Each drive wheel of our robot must move straight up and down to follow ramps: 10 mm down, 6 mm up. You are designing the block that carries gearmotor and wheel on two fixed rods. Two a robot, so 60 a year.

Datum: the wheel axis, where it crosses the plane of the rods. The rods are 8 mm, vertical, 36 mm to each side. They take sealed linear bushes, 15 × 45 mm. A spring of 19 mm outside and 16.2 mm inside round each rod pushes down with about 24 N, from a deck 35 mm above the axis.

The gearmotor is 42 mm in diameter, with a 22 mm pilot and four M4 threads on a 32 mm circle. Its face lies 2 mm inboard of the rod plane. The wheel hub starts 15 mm outboard. The tyre bears 62 N, 27 mm outboard.

At full drop the block should land on the chassis, which is 35 mm below the axis.

The tyre load makes a moment of 62 × 0.027 = 1.7 N m across the rods, and the bushes must run parallel or they bind. That calls for a stiff block with accurate bores, so it is milled from 20 mm 6061. Both bush seats are bored in one clamping.

The lower edge is flat and 25 mm below the axis. It lands on the chassis after 10 mm and needs no separate stop.

Each ear is 22 mm high. The bush sits 20 mm deep in a 15 mm seat, on a 2 mm floor with a 10 mm hole for the rod, and is bonded. The rest of the bush stands up inside the spring, which rests on the ear's top. The 20 mm thickness leaves 2.5 mm of wall beside the seat.

The gearmotor sinks 8 mm into a 43 mm recess. The 12 mm left behind it takes pilot and screws. Cap heads 4 mm high fit the 5 mm gap to the hub.

CAD program (FreeCAD, mm):

```python
"""Wheel slide. The origin lies on the wheel axis at the outboard face, 10 mm outboard of the rods' plane. Y is up, and Z runs inboard."""

import math
import FreeCAD as App
import Part
from FreeCAD import Vector

GEARMOTOR_D = 42
GEARMOTOR_PILOT = 22
GEARMOTOR_CIRCLE = 32
SLIDE_T = 20
SLIDE_R = 25
SLIDE_EAR = 22
SLIDE_RECESS = 8
ROD_X = 36
ROD_D = 8
BUSH_D = 15
BUSH_FLOOR = 2
CLEAR = {2.5: 2.9, 3: 3.4, 4: 4.5, 5: 5.5, 6: 6.6}
UP = Vector(0, 0, 1)
DOWN = Vector(0, 0, -1)
LEFT = Vector(0, -1, 0)


def bore(at, along, d, depth):
    return Part.makeCylinder(d / 2, depth + 1, at - along, along)


def polar(r, angle, z=0):
    return Vector(r * math.cos(math.radians(angle)), r * math.sin(math.radians(angle)), z)


def circle_of(d, count, start=0):
    return [polar(d / 2, start + 360 * k / count) for k in range(count)]


SIDES = (-1, 1)


def slide_outline():
    """About the wheel's axis: a boss round the gearmotor, and an ear for each bush."""
    ear_x = ROD_X + SLIDE_T / 2 + 1
    ear_y = SLIDE_EAR - SLIDE_R
    right, left = Vector(SLIDE_R, 0, 0), Vector(-SLIDE_R, 0, 0)
    boss = Part.Arc(right, Vector(0, SLIDE_R, 0), left).toShape()
    ears = Part.makePolygon([
        left,
        Vector(-SLIDE_R, ear_y, 0),
        Vector(-ear_x, ear_y, 0),
        Vector(-ear_x, -SLIDE_R, 0),
        Vector(ear_x, -SLIDE_R, 0),
        Vector(ear_x, ear_y, 0),
        Vector(SLIDE_R, ear_y, 0),
        right,
    ])
    return Part.Face(Part.Wire([boss] + ears.Edges))


SLIDE_SCREWS = [bore(p, UP, CLEAR[4], SLIDE_T) for p in circle_of(GEARMOTOR_CIRCLE, 4, 45)]
SLIDE_PILOT = bore(Vector(0, 0, SLIDE_T), DOWN, GEARMOTOR_PILOT, SLIDE_T)
MOTOR_ROOM = bore(Vector(0, 0, SLIDE_T), DOWN, GEARMOTOR_D + 1, SLIDE_RECESS)
BUSH_SEATS = []
for k in SIDES:
    at = Vector(k * ROD_X, SLIDE_EAR - SLIDE_R, SLIDE_T / 2)
    BUSH_SEATS.append(bore(at, LEFT, BUSH_D, SLIDE_EAR - BUSH_FLOOR))
    BUSH_SEATS.append(bore(at, LEFT, ROD_D + 2, SLIDE_EAR))
outline = slide_outline()
thickness = SLIDE_T
holes = [*SLIDE_SCREWS, SLIDE_PILOT, MOTOR_ROOM, *BUSH_SEATS]

piece = outline.extrude(UP * thickness)
for hole in holes:
    piece = piece.cut(hole)

result = piece.removeSplitter()
Part.show(result)
```
